This is the moving half of a 20 A leaf switch that a slowly turning cam closes and lets snap open. Put the datum where it touches the cam's low track, x along the track's motion and y away from the cam: it's riveted to the outer face of a terminal at y = 6.6 mm, with 1.6 mm rivets at x = −33 and −28; its contact, 4 mm across, 0.8 mm high and with a 1.6 mm shank, sits at x = −3.8 and meets a sprung contact whose face is at y = 8.4. The track is 5 mm wide, shifts 0.3 mm sideways either way and lifts the blade 2.3 mm before a sudden drop, at which the blade alone must pull the contacts apart. Three per timer make 900,000 a year.

It must conduct, spring and slide, so I stamp it from phosphor bronze strip, 0.38 x 8 mm, in a progressive die. The follower is the strip's own end, bent down 6.5 mm and raked so that it trails on the track. It's narrowed to 3.6 mm, which leaves 0.4 mm to each side of the track after the cam's shift.

The blade is bent 2.5° further than it sits, about 1 mm at the tip. With roughly 0.65 N/mm it presses on the low track with 0.6 N. Lifted, it's bent 3.3 mm over 26.5 mm: 1.5 × 110,000 × 0.38 × 3.3 / 26.5² ≈ 295 MPa, safe for spring temper. That stored bend is what throws the contacts open.

The contact sits just behind the follower, where it gets most of the lift, and the strip keeps its full width up to the contact's rim for the current. Bends have an inside radius of 1.2 mm.

CAD program (FreeCAD, mm):

```python
"""Cam blade, drawn as it sits on the low track. Made, it's bent 2.5 degrees further toward the cam at KINK_X.
Its narrow leg presses on the track with 0.6 N when open and 2.5 N when closed, and pulls the contacts apart with 1.9 N"""

import math

import FreeCAD as App
import Part
from FreeCAD import Vector

BLADE_T, BLADE_W, BLADE_R = 0.38, 8, 1.2
ROOT_X = -30.5
KINK_X = -23
LEVEL_X = -7.5
CONTACT_X = -3.8
LEG_H, LEG_W, LEG_RAKE, LEG_TAPER = 6.5, 3.6, 0.6, (-5, -2.2)  # the follower
RIVET_PITCH = 5
RIVET_HOLE = 1.7
CAM_ROOT_Y = LEG_H + 0.3
CAM_BLADE = [(ROOT_X - RIVET_PITCH, CAM_ROOT_Y), (KINK_X, CAM_ROOT_Y), (LEVEL_X, LEG_H), (-BLADE_T / 2 - LEG_RAKE, LEG_H), (-BLADE_T / 2, 0)]


def strip(path, t, r):
    """The section of a sheet t thick whose middle follows path, with bends of inside radius r."""
    points = [Vector(x, y, 0) for x, y in path]
    directions = [(b - a).normalize() for a, b in zip(points, points[1:])]

    # the ends of the strip and the start, middle and end of each bend, with the direction there
    stations = [(points[0], directions[0])]
    for p, a, b in zip(points[1:], directions, directions[1:]):
        half = a.getAngle(b) / 2
        setback = (r + t / 2) * math.tan(half)
        inset = (r + t / 2) * (1 / math.cos(half) - 1)
        stations += [
            (p - a * setback, a),
            (p + (b - a).normalize() * inset, (a + b).normalize()),
            (p + b * setback, b),
        ]
    stations.append((points[-1], directions[-1]))

    right = [p + Vector(d.y, -d.x, 0) * (t / 2) for p, d in stations]
    left = [p + Vector(-d.y, d.x, 0) * (t / 2) for p, d in reversed(stations)]

    edges = []
    for side, following in ((right, left), (left, right)):
        for i in range(0, len(side) - 2, 3):
            edges.append(Part.LineSegment(side[i], side[i + 1]).toShape())
            if i + 3 < len(side):
                edges.append(Part.Arc(side[i + 1], side[i + 2], side[i + 3]).toShape())
        if len(side) == 2 or (len(side) - 2) % 3 == 0 and len(edges) == 0:
            edges.append(Part.LineSegment(side[0], side[1]).toShape())
        elif edges[-1].Curve.TypeId == "Part::GeomCircle":
            edges.append(Part.LineSegment(side[-2], side[-1]).toShape())
        edges.append(Part.LineSegment(side[-1], following[0]).toShape())
    return Part.Face(Part.Wire(edges))


def blade(path):
    """A bent strip with holes for two rivets and a contact."""
    holes = [
        Part.makeCylinder(RIVET_HOLE / 2, 2 * LEG_H, Vector(x, 0, 0), Vector(0, 1, 0))
        for x in (ROOT_X - RIVET_PITCH / 2, ROOT_X + RIVET_PITCH / 2, CONTACT_X)
    ]
    section = strip(path, BLADE_T, BLADE_R).translated(Vector(0, 0, -BLADE_W / 2))
    return section.extrude(Vector(0, 0, BLADE_W)).cut(holes)


leg_outline = [(LEG_TAPER[0], BLADE_W / 2), (LEG_TAPER[1], LEG_W / 2), (1, LEG_W / 2), (1, BLADE_W / 2)]
leg_side = Part.Face(
    Part.makePolygon([Vector(x, -2 * LEG_H, z) for x, z in leg_outline + leg_outline[:1]])
).extrude(Vector(0, 4 * LEG_H, 0))

result = blade(CAM_BLADE).cut(leg_side).cut(leg_side.mirror(Vector(0, 0, 0), Vector(0, 0, 1)))
Part.show(result)
```
